Here is the middle of a ball-shaped camera housing for a drone. Two cheeks close it left and right. The whole ball has a radius of 52 mm and turns inside a fork with 3 mm to spare, so the band mustn't stand proud of it.

Datum: ball centre, x sideways, y backwards; the lens looks along -y. The cheeks meet the band at x = ±34. Each has four 2.2 mm tapping screws at y = ±16, z = ±27.7, entering 6.5 mm. Inside, centred, sits a camera 36 mm wide, 54 mm long and 36 mm high, fixed to the cheeks. Its lens, 28 mm across, stands out another 5 mm in front. The band is slid over it sideways.

The lens's metal bezel has a flange of 42 mm that lies on a flat 47.5 mm in front of the centre, and a barrel of 37.8 mm that is bonded in. White, rain-tight, 80 a year.

The outside is given: a sphere of 52 mm radius, cut off at x = ±34. What's left to decide is the inside.

The wall is 2 mm, which leaves openings of about 73 mm at the sides. The camera's 54 x 36 mm end measures 65 mm corner to corner, and its lens reaches 35 mm from the middle, where the opening has 36.7 mm. So the band slides over both.

A 2 mm wall can't hold a screw, so eight lugs thicken it at the sides, each with a 1.7 mm pilot hole 8 mm deep. They stay more than 5 mm clear of the camera.

In front the sphere is cut flat at 47.5 mm. That gives a disc of 42.3 mm, just enough for the bezel's flange. Behind it the wall becomes a collar 7.5 mm deep with a 38 mm hole, so the barrel has length to bond to and seals there.

Bare faces wouldn't keep rain out at the sides: the band meets each cheek on a plain face, only 2.7 mm wide between the lugs, and the pilot holes run right through the lugs, so water could also creep in along the screws. Both faces therefore get a thin coat of neutral-cure silicone, all the way round and about the screw holes, with a drop in each hole, and the cheeks are screwed on while it is wet. What squeezes out is wiped off, so that nothing stands proud. This comes after painting, as paint doesn't hold on silicone. Whoever opens the ball has to cut the film, clean the faces and coat them afresh.

The inside is 100 mm across in the middle but only 73 mm at the openings, so slides alone couldn't free it from a mould: the core would have to collapse. At 80 a year it is sintered in PA12, filled and painted white.

The model, in build123d:

```python
"""Ball band."""

from collections import namedtuple
from build123d import *

def corners(x, y): return [(x, y), (-x, y), (-x, -y), (x, -y)]


Drill = namedtuple("Drill", "at along d depth kind pitch", defaults=("plain", None))  # kind: plain, tap, ream or sink
ON_BASE = (Align.CENTER, Align.CENTER, Align.MIN)
PILOT = {2.2: 1.7, 2.9: 2.3}  # pilot holes of tapping screws
SINK = 6.72  # countersink of ISO 10642 M3
BALL_R = 52
BALL_WALL = 2
BAND_X = 34
CHEEK_SCREWS = corners(16, 27.7)
LENS_SEAT = 47.5
LENS_HOLE = 38
BEZEL_D = 42


def drill(holes):
    if holes:
        add([Solid.make_cylinder(h.d / 2, h.depth, Plane(origin=h.at, z_dir=h.along)) for h in holes], mode=Mode.SUBTRACT)
    for h in holes:
        if h.kind == "sink":
            add(Solid.make_cone(SINK / 2, 0, SINK / 2, Plane(origin=h.at, z_dir=h.along)), mode=Mode.SUBTRACT)


with BuildPart() as band:
    Sphere(BALL_R, rotation=(0, 90, 0))
    Box(2 * BAND_X, 2 * LENS_SEAT + 20, 2 * BALL_R + 2, mode=Mode.INTERSECT)
    with BuildPart(mode=Mode.SUBTRACT):
        Sphere(BALL_R - BALL_WALL, rotation=(0, 90, 0))
        with Locations((0, 7.5 - LENS_SEAT, 0)):
            Cylinder(BEZEL_D / 2, 20, rotation=(90, 0, 0), align=ON_BASE, mode=Mode.SUBTRACT)
        with Locations(*[(x, 1.2 * y, 1.2 * z) for x in (BAND_X - 4, 4 - BAND_X) for y, z in CHEEK_SCREWS]):
            Cylinder(9.6, 8, rotation=(0, 90, 0), mode=Mode.SUBTRACT)
    split(bisect_by=Plane.XZ.offset(LENS_SEAT), keep=Keep.BOTTOM)
    # the screws' holes run through the lugs: silicone in them and on both side faces keeps rain out
    drill([Drill((0, -LENS_SEAT, 0), (0, 1, 0), LENS_HOLE, 8)] + [Drill((s * BAND_X, y, z), (-s, 0, 0), PILOT[2.2], 8) for s in (1, -1) for y, z in CHEEK_SCREWS])

result = band.part
```
